- Joins a drone's wing-shaped handle to its back and keeps the handle from twisting.
- Datum: on the seat on the back, midway between its two holes and about 1.8 mm aft of its middle. The seat is flat, about 25 x 33 mm, and falls 20° toward the tail.
- The seat has two 3.6 mm holes, 18.4 mm apart across the drone, leaning 37.5° aft from upright.
- Handle: 110 mm across, 27 mm chord, 16 mm thick, elliptical in section; its middle lies 17.9 mm aft of the datum and 27 mm above it.
- An M4 bolt in a steel spacer, 7 mm across and 22 mm long, stands square to the seat, 6.5 mm aft along it. It carries the 80 N lift. A foot about 8.5 mm wide on the handle rests on the spacer.
- Washed by sea water, in the sun; 4,000 a year.

With the lift taken by bolt and spacer, the post has to fair them in, support the handle and stop it turning on a single bolt. It is a hollow PC-ABS moulding with 2 mm walls, which clears the spacer and the handle's foot.

The post leans 37.5° aft, in line with the holes in the seat. Two ribs inside it run the same way and come out of the foot as 3.45 mm pegs, 3 mm long. They enter the 3.6 mm holes and take the twist. Because pegs, ribs and walls share one direction, the mould opens along the sweep without slides. It parts on the slanted foot, and the post's taper toward the handle serves as draft.

The foot flares forward to about 32 mm, which fills the seat. The top is hollowed to the handle's own curve, so its rim can be glued to the handle all round.

The model, in build123d:

```python
"""Tail post."""

import functools
import math
from build123d import *

WING_AT = (0, 342.4, 60.4)
WING = (55, 13.5, 8)
POST_AT, POST_SWEEP, POST_SEAT = (0, 324.5, 33.4), 37.5, 20  # on its foot, midway between the pegs; degrees aft of upright; slope of its seat
POST = [(-8, 13.2, 19), (-2, 12.4, 15.2), (4, 12.1, 13.7), (14, 11.7, 12.2), (42, 11, 8.8)]  # along it, half width, half chord
PEG_X, PEG_D, PEG_L = 9.2, 3.5, 3  # two pegs keep the post from turning on its bolt


def sind(a):
    return math.sin(math.radians(a))


def cosd(a):
    return math.cos(math.radians(a))


def tand(a):
    return math.tan(math.radians(a))


def both(*shapes):
    """Shapes of the +x side, and their mirror images."""
    return [*shapes, *(shape.mirror(Plane.YZ) for shape in shapes)]


def turned(points, plane=Plane.XY):
    """A profile of (radius, height), revolved about a plane's normal."""
    with BuildPart() as part:
        with BuildSketch(Plane.XZ):
            Polygon(*points, align=None)
        revolve(axis=Axis.Z)
    return part.part.solid().moved(Location(plane))


def rod(d, z0, z1, plane=Plane.XY, draft=0):
    """A round of diameter d at z0, which grows by its draft toward z1."""
    return turned([(0, z0), (d / 2, z0), (d / 2 + abs(z1 - z0) * tand(draft), z1), (0, z1)], plane)


def upright(x, y):
    return Plane((x, y, 0))


def pad(xs, ys, z0, z1, draft=0, plane=Plane.XY):
    """A block of these limits at z0, which grows by its draft toward z1."""
    grow = 2 * abs(z1 - z0) * tand(draft)
    with BuildPart() as part:
        for z, more in ((z0, 0), (z1, grow)):
            with BuildSketch(Plane((sum(xs) / 2, sum(ys) / 2, z))):
                Rectangle(abs(xs[1] - xs[0]) + more, abs(ys[1] - ys[0]) + more)
        loft()
    return part.part.solid().moved(Location(plane))


def inset(size, at, wall):
    """A size that changes along the body, a wall further in."""
    return min(size(at + wall * sind(a)) - wall * cosd(a) for a in range(-88, 89, 2))


def stations(first, last, count):
    """Places for a loft's sections, closer toward its round ends."""
    return [(first + last) / 2 - (last - first) / 2 * cosd(12 + 156 * k / (count - 1)) / cosd(12) for k in range(count)]


def ring(points, angles):
    return Wire([Edge.make_spline(points, periodic=True, parameters=[*angles, angles[0] + 360])])


def post_seat():
    return Plane(POST_AT, x_dir=(1, 0, 0), z_dir=(0, sind(POST_SEAT), cosd(POST_SEAT)))


def post_axis():
    return Plane(POST_AT, x_dir=(1, 0, 0), z_dir=(0, sind(POST_SWEEP), cosd(POST_SWEEP)))


def moulding(outside, room, within, added=(), drilled=()):
    """A thin moulding: its outside less the room inside, on one side of its parting."""
    with BuildPart() as part:
        add(outside)
        add(within, mode=Mode.INTERSECT)
        add(room, mode=Mode.SUBTRACT)
        if added:
            add(added)
        if drilled:
            add(drilled, mode=Mode.SUBTRACT)
    return part.part


@functools.cache
def wing(wall=0):
    span, chord, deep = WING
    angles = list(range(90, 450, 30))
    sections = []
    for x in stations(0.15 + 1.2 * wall - span, span - 0.15 - 1.2 * wall, 17):
        wide, high = (inset(lambda at: size * max(1 - abs(at / span) ** 2.4, 0) ** 0.46, x, wall) for size in (chord, deep))
        sections.append(ring([Vector(x, wide * cosd(a), high * sind(a)) for a in angles], angles))
    return Solid.make_loft(sections)


@functools.cache
def post_body(wall=0):
    with BuildPart() as part:
        for z, wide, chord in POST:
            with BuildSketch(Plane.XY.offset(z)):
                Ellipse(wide - wall, chord - wall)
        loft()
    return part.part


def tail_post_forms():
    """Along its own axis; its top is hollowed to the wing, and two ribs inside it end in the pegs."""
    into = Location(post_axis()).inverse()
    above_seat = pad((-60, 60), (-60, 60), 0, 80, 0, Plane(into * Location(post_seat())))
    ribs = both(rod(PEG_D - 0.05, -PEG_L, POST[-1][0], upright(PEG_X, 0), 0.5))
    with BuildPart() as outside:
        add(post_body())
        add(wing().moved(into * Pos(WING_AT) * Pos(0, 0, -0.02)), mode=Mode.SUBTRACT)
    with BuildPart() as room:
        add(post_body(2))
        add(ribs, mode=Mode.SUBTRACT)
    return outside.part.solids().sort_by(Axis.Z)[0], room.part, above_seat, [rib - above_seat for rib in ribs], []


result = moulding(*tail_post_forms())
```
